A 14.4 kg carriage crosses a conveyor along this member. Coordinates run from its middle. Front: two rails, 1,960 x 20 mm, at heights ±40, with M5 screws every 60 mm; end stops at heights ±40, with M8 screws at x = ±1,015 and 6 mm dowels at ±1,035. Back: end plates with M6 at x = ±1,008 and ±1,052, heights ±40, the left one also with dowels at x = -1,030; tray brackets with M6 15 mm either side of x = -800, 0 and 800, at height -40. Underside: M6 at x = ±1,045 and ±1,075, 22 mm either side of the middle. A carriage striking a stop gives 8.2 kN. End panels stand 2,294 mm apart; 80 a year.

Nearly every thread lies at heights ±40 or near an edge of the underside, so I want metal there and little elsewhere. An extrusion in 6063-T6 does that: 80 x 120 mm outside, 5 mm walls, a middle web, and 10 mm lands under rails and screws. There is a T-slot in front and back. Cut to 2,260 mm and held 2,120 mm apart, it sags 0.07 mm under the carriage.

Extruded faces aren't straight enough for rails. Two seats, 2 mm deep and 21 mm wide, are therefore milled in one set-up, and each rail is pressed against its seat's lower edge.

The dowels take the blow: 4,100/(6 x 9.4) = 73 MPa on the land. Their holes are reamed together with the stops and the left end plate, so that both pins of each pair fit.

The model, in build123d:

```python
"""Beam. Along x, about its middle; the rails lie on +z, against the lower edges of two seats that are milled in one set-up."""

from collections import namedtuple
from build123d import *

BEAM_L, BEAM_H, BEAM_D, BEAM_WALL, BEAM_LAND = 2260, 120, 80, 5, 10  # section
PAD_SCREWS_X = (1045, 1075)
PAD_SCREW_PITCH = 44
SLOT_MOUTH, SLOT_LIP, SLOT_W, SLOT_DEPTH = 8.2, 4, 18, 12  # T-slot 8
Guide = namedtuple("Guide", "rail_w rail_h length screw bore bore_depth block_w block_l height under along across thread seat cap")
CROSS_GUIDE = Guide(20, 17.5, 1960, 5, 9.5, 8.5, 44, 77.5, 30, 4.6, 36, 32, 6, 2, 2.2)  # HGR20 with HGH20CA
RAIL_PITCH = 60
RAIL_END = 20
RAIL_Y = 40
SEAT_PLAY = 1
SEAT_RUN_OUT = 12
Drive = namedtuple("Drive", "size motor_l pilot circle screw shaft shaft_l box_l spigot box_circle out out_l key teeth belt_w span")
CROSS = Drive(80, 115, 70, 90, 6, 19, 35, 110, 60, 70, 20, 40, 6, 40, 25, 2060)  # 750 W servo, size 80 gearbox
PULLEY_X = CROSS.span / 2
PLATE_SCREW_PITCH = 44
DOWEL_D = 6
CROSS_STROKE = 1720
Buffer = namedtuple("Buffer", "d length stud stud_l height newtons")
CROSS_BUFFER = Buffer(40, 50, 8, 10, 21, 8200)  # takes 102 J in 25 mm: full speed, with the drive pushing
CROSS_STOP_SCREW = 20
CROSS_STOP_DOWEL = 40
TRAY_BRACKETS_X = (-800, 0, 800)
BRACKET_PITCH = 30
CARRIAGE_HALF = 85
X, Y, Z = Vector(1, 0, 0), Vector(0, 1, 0), Vector(0, 0, 1)
CUT = Mode.SUBTRACT
ON_BASE = (Align.CENTER, Align.CENTER, Align.MIN)


def at(x=0, y=0, z=0, up=Z, along=None):
    """A place whose z axis is up and whose x axis is along."""
    return Plane((x, y, z), x_dir=along or (Y if abs(up.X) > 0.9 else X - up * up.X), z_dir=up).location


def grid(dx, dy, centre=(0, 0)):
    """The corners of a rectangle, or the ends of a line."""
    return sorted({(centre[0] + i * dx / 2, centre[1] + j * dy / 2) for i in (-1, 1) for j in (-1, 1)})


def both(values):
    return [s * v for v in values for s in (-1, 1)]


def level(points, z):
    return [(x, y, z) for x, y in points]


def outline(points, radius=0):
    """A polygon; a point's third number is the radius of that corner."""
    with BuildSketch() as sketch:
        with BuildLine():
            Polyline([p[:2] for p in points], close=True)
        make_face()
        for p in points:
            if r := p[2] if len(p) > 2 else radius:
                fillet(sketch.vertices().sort_by_distance((*p[:2], 0))[0], r)
    return sketch.sketch


def prism(sketch, start, end, plane=Plane.XY, mode=Mode.ADD):
    extrude(plane.offset(start) * sketch, end - start, dir=plane.z_dir, mode=mode)


def rods(points, d, length, way=Z, mode=Mode.ADD):
    with Locations(*[at(*p, up=way) for p in points]):
        Cylinder(d / 2, length, align=ON_BASE, mode=mode)


def holes(points, d, depth, way=Z):
    rods(points, d, depth, way, CUT)


def slots(points, length, w, z0, z1, angle=0):
    with BuildSketch() as sketch:
        with Locations(*points):
            SlotOverall(length, w, rotation=angle)
    prism(sketch.sketch, z0, z1, mode=CUT)


def t_slot():
    """A slot that opens at the origin and lies toward -y."""
    half = [(SLOT_MOUTH / 2, 1), (SLOT_MOUTH / 2, -SLOT_LIP), (SLOT_W / 2, -SLOT_LIP), (SLOT_W / 2, -7), (4, -SLOT_DEPTH)]
    return outline([(-x, y) for x, y in half] + half[::-1], 0.5)


def rail_holes(guide):
    reach = guide.length // 2 - RAIL_END
    return range(-reach, reach + 1, RAIL_PITCH)


def rail_seat(guide):
    """Length and width of the groove that a rail lies in."""
    return guide.length + 2 * SEAT_RUN_OUT, guide.rail_w + SEAT_PLAY


CROSS_STOP_X = CROSS_STROKE / 2 + CARRIAGE_HALF + CROSS_BUFFER.length


def beam_section():
    """x across the beam's depth, y up; thick lands lie under the rails and over the pads."""
    w, h = BEAM_D / 2, BEAM_H / 2
    half = [(w - SLOT_DEPTH - 4, BEAM_WALL / 2), (w - SLOT_DEPTH - 4, 7), (w - 9, 14), (w - BEAM_WALL, 14), (w - BEAM_WALL, RAIL_Y - 12),
            (w - BEAM_LAND, RAIL_Y - 8), (w - BEAM_LAND, h - BEAM_LAND), (15, h - BEAM_LAND), (10, h - BEAM_WALL)]
    void, slot = outline(half + [(-x, y) for x, y in half[::-1]], 1.5), t_slot()
    with BuildSketch() as section:
        RectangleRounded(BEAM_D, BEAM_H, 3)
        with Locations(Rot(0, 0, 0), Rot(0, 0, 180)):
            add(void, mode=CUT)
        with Locations(Pos(w, 0) * Rot(0, 0, -90), Pos(-w, 0) * Rot(0, 0, 90)):
            add(slot, mode=CUT)
    return section.sketch


def beam_taps():
    """Places, size and direction of the threads for rails, stops, end plates, tray brackets and pads."""
    face = BEAM_D / 2
    return [([(x, y, face) for y in both([RAIL_Y]) for x in rail_holes(CROSS_GUIDE)], CROSS_GUIDE.screw, -Z),
            (level(grid(2 * (CROSS_STOP_X + CROSS_STOP_SCREW), 2 * RAIL_Y), face), 8, -Z),
            ([(*p, -face) for x in both([PULLEY_X]) for p in grid(PLATE_SCREW_PITCH, 2 * RAIL_Y, (x, 0))], 6, Z),
            ([(*p, -face) for x in TRAY_BRACKETS_X for p in grid(BRACKET_PITCH, 0, (x, -RAIL_Y))], 6, Z),
            ([(x, -BEAM_H / 2, z) for x in both(PAD_SCREWS_X) for z in both([PAD_SCREW_PITCH / 2])], 6, Y)]


BEAM_DOWELS = [(level(grid(0, 2 * RAIL_Y, (-PULLEY_X, 0)), -BEAM_D / 2), Z),
               (level(grid(2 * (CROSS_STOP_X + CROSS_STOP_DOWEL), 2 * RAIL_Y), BEAM_D / 2), -Z)]
BEAM_SEATS = grid(0, 2 * RAIL_Y, (0, SEAT_PLAY / 2))

with BuildPart() as beam:
    prism(beam_section(), -BEAM_L / 2, BEAM_L / 2, Plane.ZY)
    for points, d, way in beam_taps():
        holes(points, d, BEAM_LAND, way)
    for points, way in BEAM_DOWELS:
        holes(points, DOWEL_D, BEAM_LAND, way)
    slots(BEAM_SEATS, *rail_seat(CROSS_GUIDE), BEAM_D / 2 - CROSS_GUIDE.seat, BEAM_D / 2)

result = beam.part
```
